In a battery toy, a small motor plugs into a gearbox and must be kept from working loose. All distances are from the motor's axis. The can is 20.1 mm across with two flats 15.1 mm apart. On one flat lies a tongue of the gearbox, 11 mm wide, its outer face at 8.8 mm; it already hooks behind the motor's end cap and must be kept pressed to the can. The tongue carries a stop and, 6.4 mm behind it, a barb 0.4 mm high. On the opposite flat run two leads of 1.2 mm, centred at 9.5 mm and 3.5 mm either side of the middle, which need guiding. A flat deck passes one round side at 11.2 mm. The part is fitted from the end-cap side at the factory, 100,000 times a year, and the gearing inside should stay visible.

One closed ring can hold the tongue to the can and guide the leads. Its inside follows the can's round sides with 0.04 mm of squeeze. It steps out round the tongue, and on the other flat it forms a channel 10.4 mm wide that passes both leads.

The ring is 6 mm long. Pushed on from the end cap, it rides over the barb and then lies between barb and stop, with 0.2 mm to spare at each end.

The wall is 1.1 mm thick. On the deck's side that brings the ring to 11.13 mm from the axis, just under the 11.2 mm available. A 1.2 mm wide rib stiffens the channel and the shoulder away from the deck, and is left off the side facing it.

It is injection moulded in clear ABS and drawn along the motor's axis. The mould parts in the rib, and the outer walls taper by 1° from there. The gate sits on the rib's end farthest from the deck, where its scar touches nothing.

CAD program (FreeCAD, mm):

```python
"""Motor band. Pushed over motor and tongue from the end cap; its channel holds the two leads."""

import math

import FreeCAD as App
import Part
from FreeCAD import Vector

PLAY = 0.2  # added to the opening's width at the tongue; half of it also thickens the wall
SHELL_PRESS = 0.04
DRAFT = 1
BOX_HALF_W = 8.8
COLLAR_WALL = 1
TONGUE_W = 11
BAND_W = 6
BAND_CHANNEL = (10.4, 10.4)
BAND_RIB = 1.2
MOTOR_D = 20.1
MOTOR_FLATS = 15.1


def motor_section(grow=0.0):
    """The 130 can: a circle with two flats, which face along the sketch's y."""
    r = MOTOR_D / 2 + grow
    flat = MOTOR_FLATS / 2 + grow
    return r, flat, math.sqrt(r**2 - flat**2)


def band_section(wall, z, gap=0.0):
    """Round the motor, the tongue on its -y flat and the leads on its +y flat.

    Gives the edges in order; gap leaves room for a radius in the four inward corners.
    """
    grip = -SHELL_PRESS / 2
    r, flat, x = motor_section(wall + grip)
    tongue_x = (TONGUE_W + PLAY) / 2 + wall
    tongue_y = BOX_HALF_W + grip + wall
    channel_x = BAND_CHANNEL[0] / 2 + wall
    channel_y = BAND_CHANNEL[1] + wall

    def line(x1, y1, x2, y2):
        return Part.LineSegment(Vector(x1, y1, z), Vector(x2, y2, z)).toShape()

    return [
        Part.Arc(Vector(x, -flat, z), Vector(r, 0, z), Vector(x, flat, z)).toShape(),
        line(x, flat, channel_x + gap, flat),
        line(channel_x, flat + gap, channel_x, channel_y),
        line(channel_x, channel_y, -channel_x, channel_y),
        line(-channel_x, channel_y, -channel_x, flat + gap),
        line(-channel_x - gap, flat, -x, flat),
        Part.Arc(Vector(-x, flat, z), Vector(-r, 0, z), Vector(-x, -flat, z)).toShape(),
        line(-x, -flat, -tongue_x - gap, -flat),
        line(-tongue_x, -flat - gap, -tongue_x, -tongue_y),
        line(-tongue_x, -tongue_y, tongue_x, -tongue_y),
        line(tongue_x, -tongue_y, tongue_x, -flat - gap),
        line(tongue_x + gap, -flat, x, -flat),
    ]


# Drafted collar, widest at mid-height
half = BAND_W / 2
inset = half * math.tan(math.radians(DRAFT))
wall = COLLAR_WALL + PLAY / 2
middle = band_section(wall, 0)
top = band_section(wall - inset, half, inset)
bottom = band_section(wall - inset, -half)

faces = []
for end in (top, bottom):
    for a, b in zip(middle, end):
        faces += Part.makeLoft([Part.Wire([a]), Part.Wire([b])], False, True).Faces

# The upper half's inward corners open into conical radii
turns = {1: 180, 4: 270, 7: 0, 10: 90}
rim = []
for i, edge in enumerate(top):
    rim.append(edge)
    if i in turns:
        turn = turns[i]
        corner = middle[i].Vertexes[1].Point
        cone = Part.makeCone(0, inset, half, corner, Vector(0, 0, 1), 90)
        cone.rotate(corner, Vector(0, 0, 1), turn)
        faces += [f for f in cone.Faces if isinstance(f.Surface, Part.Cone)]
        rim.append(Part.makeCircle(inset, corner + Vector(0, 0, half), Vector(0, 0, 1), turn, turn + 90))

faces.append(Part.Face(Part.Wire(rim)))
faces.append(Part.Face(Part.Wire(bottom)))
skin = Part.Compound(faces)
skin.sewShape()
band = Part.makeSolid(skin.Shells[0])

# Rib round the channel and the motor's -x side
rib_wall = COLLAR_WALL + BAND_RIB
r, flat, x = motor_section(rib_wall - SHELL_PRESS / 2)
rib_left = -BAND_CHANNEL[0] / 2 - rib_wall
rib_right = BAND_CHANNEL[0] / 2 + 2
rib_top = BAND_CHANNEL[1] + rib_wall
rib_arc = Part.makeCircle(r, Vector(0, 0, 0), Vector(0, 0, 1), 180 - math.degrees(math.asin(flat / r)), 180)
rib_lines = Part.makePolygon([
    Vector(-r, 0, 0),
    Vector(rib_right, 0, 0),
    Vector(rib_right, rib_top, 0),
    Vector(rib_left, rib_top, 0),
    Vector(rib_left, flat, 0),
    Vector(-x, flat, 0),
])
rib = Part.Face(Part.Wire([rib_arc] + rib_lines.Edges)).extrude(Vector(0, 0, BAND_RIB))
rib.translate(Vector(0, 0, -BAND_RIB / 2))

opening = Part.Face(Part.Wire(band_section(0, -BAND_W))).extrude(Vector(0, 0, 2 * BAND_W))

result = band.fuse(rib).cut(opening).removeSplitter()
Part.show(result)
```
